The shell covers the front of a folding drone's fuselage and locates its two front legs. Datum: main rotor axis, x aft, z from the ground.
- Frame inside: side faces at y ±32, top edge at z 306.5.
- Frame ears: top at z 243.5, M3 from below at x 50, y ±37.
- Motor stand: 12 mm square feet pass the roof at (-33, ±21) and (52, ±21). The roof stays below z 319.5.
- Motor plug: needs 9 x 22 mm through the roof at x 26.
- Legs: 3 mm plates, inner face at y ±49, M4 screws at (x, z) = (-40.3, 241), (11.4, 233.4), (-26.8, 222). A fourth at (-13.5, 248) reaches the frame.
- Battery: slides past at y ±41, up to z 236.
- Rear shell: starts at x 76, with a lap reaching 8 mm forward inside.
- Folded arm pods may press the flanks at x -116, z 249.5.
- 18 N on a foot; showers; 100 a year.

Thrust goes straight from the motor stand to the frame, so this piece only has to keep its shape, keep rain out and hold the legs. At 100 a year a mould for such a size does not pay. I sinter it in PA12 with a 1.6 mm wall.

Each leg lies in a pocket cut to its outline with 0.3 mm to spare. The bosses behind it taper from 17 to 9 mm and end at y ±42, which leaves the sliding battery 1 mm. Two feet stand on the frame's ears and take M3 inserts. Outside the ears they reach down to the battery's top edge, and aft of x 52 they dip past it to z 234.7, so there they too end at y ±42 and leave it 1 mm. Drawn closer round the ears, at y ±41.4, they would leave only 0.4 mm and might rub.

The roof has four square openings with 0.3 mm round the motor's feet, to be sealed, and a thickened edge round the plug's opening for a grommet. A 7 mm strut joins the flanks at x -116, where the pods would otherwise push the thin walls in. The rear edge stops at x 75.8, which leaves 0.2 mm at the seam. A sintered half can err by 0.3 mm, so the two may still butt: then this edge is filed until they don't.

CAD program (CadQuery, mm):

```python
"""Front shell. The fuselage shell is drawn first; all aft of x 75.8 is then cut off."""

import math
import cadquery as cq

sides = (-1, 1)  # left, right
slip, run = 0.2, 0.3  # a side, in printed pieces: where something is fixed in them, and where it moves
wall = 1.6
fuselage_rows = [  # x, ridge y and z, eave y and z, flank y at flank_z
    (-146, 11.4, 241, 40.5, 233, 48), (-120, 12.2, 263, 39, 255.5, 49), (-89, 13, 286, 37.4, 281, 50.3),
    (-61, 14, 304, 36.8, 299, 51.3), (-39, 14.6, 314, 36.7, 309, 51.6), (-15, 15, 318, 36.7, 312.5, 51.6),
    (60, 15, 319, 36.8, 311.7, 51.6), (150, 15, 317, 37, 308.7, 51.6), (250, 15, 314, 37.4, 305.2, 51.6)]
flank_z = 170
seam_x = 76
nose_tip = (-143, 11.5, 242.5)
chin_normal, cheek_normal = (-0.86, 0, -0.51), (-0.59, 0.69, -0.42)
rim = [(-150, 189), (-111, 189), (-70, 201.7), (-39, 211.6), (31, 230.4), (45, 236), (52, 236), (141, 189)]
blister_z, flank_lean = 285, 0.105
blister_rows = [(54, 39.3, 285.5, 284, 283), (85, 46, 294, 268, 262)]  # x, face y, top, lower edge of the face, foot
pad_y = 53.7
pad_face = [(-50.5, 240), (-31, 209), (35, 227.4), (-7, 258), (-38, 258)]
pad_root = [(-69, 239), (-41.5, 205.5), (55, 232.5), (-3, 272), (-44.5, 272)]
pad_root_y, pad_boss_y = 40, 42
roof_hole, roof_seat_z, roof_t = (9, 22), 318.4, 2  # passes the main motor's plug, and is shut by a split grommet
frame_half, plate_t = 30, 2
frame_y = frame_half + plate_t
deck_z = 241.5
deck_top = deck_z + plate_t
motor_plate_z, motor_plate_t = 300, 3
motor_plate_top = motor_plate_z + motor_plate_t
ear_x, ear_screw_y = 50, 37  # this tab goes on through the side plates, and the shell is screwed to it
phase_x = 26
leg_t = 3
leg_y = 50.5
leg_seat_y = leg_y - leg_t / 2
leg_collar, tie_spacer_d = (7, 2), 8  # the screws clamp the leg between metal collars, inserts and spacers, and no nylon
front_leg_top = [(63.5, 209), (-8, 255), (-36, 255), (-47.5, 240), (-14.7, 192.8)]
front_leg_r = 4
leg_screws = [(-40.3, 241), (11.4, 233.4), (-26.8, 222)]
leg_tie = (-13.5, 248)  # the fourth screw goes on into a standoff of the frame
motor_z = 327.5
front_feet, rear_feet = ([(x, s * 21) for s in sides] for x in (-33, 52))
spider_feet = front_feet + rear_feet
spider_foot = 12
rest_x, rest_z = -116, 249.5  # where a folded pod meets the fuselage


def block(x0, x1, y0, y1, z0, z1):
    return cq.Workplane("XY", origin=(x0, y0, z0)).box(x1 - x0, y1 - y0, z1 - z0, centered=False)


def rods(points, y, d, length):
    """Round rods at points in (x, z), drawn out from y towards the right."""
    return cq.Workplane("XZ", origin=(0, y, 0)).pushPoints(points).circle(d / 2).extrude(-length)


def trim(body, point, normal, inset=0):
    """Takes off all that lies outside a facet."""
    n = cq.Vector(*normal).normalized()
    outside = cq.Workplane(cq.Plane(cq.Vector(*point) - n * inset, normal=n)).rect(1000, 1000).extrude(1000)
    return body.cut(outside)


def flip(v, s):
    return (v[0], s * v[1], v[2])


def even(rows, step):
    """Rows at even steps along their first number, on smooth curves that never overshoot."""
    rates = [[(v - u) / (b[0] - a[0]) for u, v in zip(a, b)] for a, b in zip(rows, rows[1:])]
    slopes = [rates[0], *([2 * p * q / (p + q) if p * q > 0 else 0 for p, q in zip(a, b)] for a, b in zip(rates, rates[1:])), rates[-1]]
    count, out = round((rows[-1][0] - rows[0][0]) / step), []
    for i in range(count + 1):
        x = rows[0][0] + (rows[-1][0] - rows[0][0]) * i / count
        k = min(sum(r[0] <= x for r in rows) - 1, len(rows) - 2)
        h = rows[k + 1][0] - rows[k][0]
        t = (x - rows[k][0]) / h
        out.append([(1 + 2 * t) * (1 - t) ** 2 * a + t * (1 - t) ** 2 * h * p + t * t * (3 - 2 * t) * b + t * t * (t - 1) * h * q
                    for a, b, p, q in zip(rows[k], rows[k + 1], slopes[k], slopes[k + 1])])
    return out


def steepness(rows, k, column):
    a, b = rows[max(k - 1, 0)], rows[min(k + 1, len(rows) - 1)]
    return math.hypot(1, (b[column] - a[column]) / (b[0] - a[0]))


def loft(polygons, ruled=False):
    wires = [cq.Wire.makePolygon([cq.Vector(*p) for p in polygon], close=True) for polygon in polygons]
    return cq.Workplane(obj=cq.Solid.makeLoft(wires, ruled))


def fuselage_body(inset=0):
    rows, sections = even(fuselage_rows, 12), []
    for k, (x, ridge_y, ridge_z, eave_y, eave_z, flank_y) in enumerate(rows):
        drop = inset * steepness(rows, k, 2)
        half = [(flank_y - inset, flank_z - inset), (eave_y - inset, eave_z - 0.75 * drop), (ridge_y, ridge_z - drop)]
        sections.append([(x, y, z) for y, z in half] + [(x, -y, z) for y, z in reversed(half)])
    body = trim(loft(sections), nose_tip, chin_normal, inset)
    for s in sides:
        body = trim(body, flip(nose_tip, s), flip(cheek_normal, s), inset)
    return body


def blister():
    flank = lambda z: fuselage_rows[-1][-1] - 0.4 - flank_lean * (z - flank_z)
    rings = []
    for x, face, top, edge, foot in blister_rows:
        ring = ((33, top), (flank(top), top), (face, blister_z), (face, edge), (flank(foot), foot), (33, foot))
        rings.append([(x, y, z) for y, z in ring])
    return loft(rings, ruled=True)


def roof_opening(z, grow=0):
    x, y = (size + 2 * grow for size in roof_hole)
    return cq.Workplane("XY", origin=(phase_x, 0, z)).rect(x, y).extrude(motor_z - z).edges("|Z").fillet(2 + grow)


bosses = rods([leg_tie], 38, 12, 9)
for x, z in leg_screws:  # the battery slides past these
    bosses = bosses.union(cq.Workplane(obj=cq.Solid.makeCone(4.5, 8.5, 4, cq.Vector(x, pad_boss_y, z), cq.Vector(0, 1, 0))))
bosses = (
    bosses
    # feet that stand on the deck's ears
    .union(block(ear_x - 4.5, ear_x + 4.5, frame_y + 2 * run, 47, deck_top, deck_top + 6.5))
    .union(block(ear_x - 4.5, ear_x + 4.5, pad_boss_y, 47, 232, deck_top))  # the battery slides past here too
    .mirror("XZ", union=True)
    .union(rods([(rest_x, rest_z)], -45, 7, 90))  # strut between the folded pods
    .union(roof_opening(roof_seat_z - roof_t, 3))
)

room = fuselage_body(wall).cut(bosses)

leg_pocket = (
    cq.Workplane("XZ", origin=(0, leg_seat_y, 0))
    .polyline(front_leg_top).close()
    .offset2D(run, "intersection")
    .extrude(-(leg_t + run))
    .edges("|Y").fillet(front_leg_r + run)
)
side_openings = (
    leg_pocket
    .union(rods([*leg_screws, leg_tie], leg_y, leg_collar[0] + 2 * slip, 10))
    .union(rods(leg_screws, pad_boss_y, 5, 8))
    .union(rods([leg_tie], frame_y, tie_spacer_d + slip, 18))
    .union(cq.Workplane("XY", origin=(ear_x, ear_screw_y, deck_top)).circle(2).extrude(5))
    .mirror("XZ", union=True)
)
foot_openings = (
    cq.Workplane("XY", origin=(0, 0, motor_plate_top))
    .pushPoints(spider_feet)
    .rect(spider_foot + 2 * run, spider_foot + 2 * run)
    .extrude(motor_z - motor_plate_top)
    .edges("|Z").fillet(1 + run)
)

pad = loft([[(x, y, z) for x, z in ring] for y, ring in ((pad_root_y, pad_root), (pad_y, pad_face))], ruled=True)
below_rim = cq.Workplane("XZ").polyline([*rim, (141, 150), (-150, 150)]).close().extrude(70, both=True)

shell = (
    fuselage_body()
    .union(blister().mirror("XZ", union=True))
    .union(pad.mirror("XZ", union=True))
    .cut(room)
    .cut(below_rim)
    .cut(side_openings)
    .cut(foot_openings)
    .cut(roof_opening(roof_seat_z - roof_t - 1))
    .cut(roof_opening(roof_seat_z, 1.7))
)

result = trim(shell, (seam_x, 0, 0), (1, 0, 0), slip)
```
